Five aerials hang from the underside of a drone's direction finder, and this part carries them and closes the case. Datum: its own centre, X forward, Y left, in mm.

- The case above has a column at each corner, reaching x ±65.7 and y ±51.7. Between the columns its flanks lie at y ±46.
- Its screw channels take 2.9 screws at (±28, ±41.5).
- The aerials have M6 studs and 14 mm bodies of 14 g each. They stand at (±51, ±40) and (0, 38).
- A vent plug with an M6 stud sits at (0, −22).
- A 3 g landing; wet grass, grit and rain.

A flat plate meets every one of these interfaces, so I blank it from 5052-H32 sheet with all its holes in one compound die. That keeps the aerials' spacing the same on every case, which matters for finding a direction.

The sheet is 2 mm thick. The aerials weigh only 14 g each, so even at 3 g they load it with less than half a newton apiece; the thickness is there for stiffness under the nuts.

The outline is 132 × 104 mm and covers the corner columns with 0.3 mm to spare. Along the flanks it steps in to y 47, close to the case wall, and still backs the whole body of the middle aerial, which reaches y 45. Corners have an 11 mm radius. Stud holes are 6.5 mm and screw holes 3.3 mm. The plate is tumbled, then anodised against wet and grit.

CAD program (OpenSCAD, mm):

```openscad
// Case floor.

$fn = 96;
eps = 0.01;

SIDES = [1, -1];  // left, right
QUARTERS = [[1, 1], [-1, 1], [-1, -1], [1, -1]];
CLEAR = 3.3;  // clearance hole for a 2.9 screw
END_PLATE = 2;
COLUMN = [51, 37];
PORTS = [for (q = QUARTERS) [q[0] * 28, q[1] * 41.5]];
STUBS = [for (x = SIDES, y = SIDES) [x * COLUMN[0], y * 40], [0, 38]];
STUD_HOLE = 6.5;
BREATHER_AT = [0, -22];
PLATE_QUARTER = [[66, 52], [40, 52], [30, 47]];
PLATE_CORNERS = [
    for (q = QUARTERS)
        for (i = q[0] * q[1] > 0 ? [0, 1, 2] : [2, 1, 0])
            [q[0] * PLATE_QUARTER[i][0], q[1] * PLATE_QUARTER[i][1]]
];
PLATE_RADIUS = 11;

// Polygon with its inner and outer corners rounded
module outline(corners, radius) {
    offset(r = -radius) offset(delta = radius)
        offset(r = radius) offset(delta = -radius)
            polygon(corners);
}

module holes(d, at) {
    for (p = at)
        translate([p[0], p[1], -eps])
            cylinder(d = d, h = END_PLATE + 2 * eps);
}

difference() {
    linear_extrude(END_PLATE)
        outline(PLATE_CORNERS, PLATE_RADIUS);
    holes(CLEAR, PORTS);
    holes(STUD_HOLE, concat(STUBS, [BREATHER_AT]));
}
```
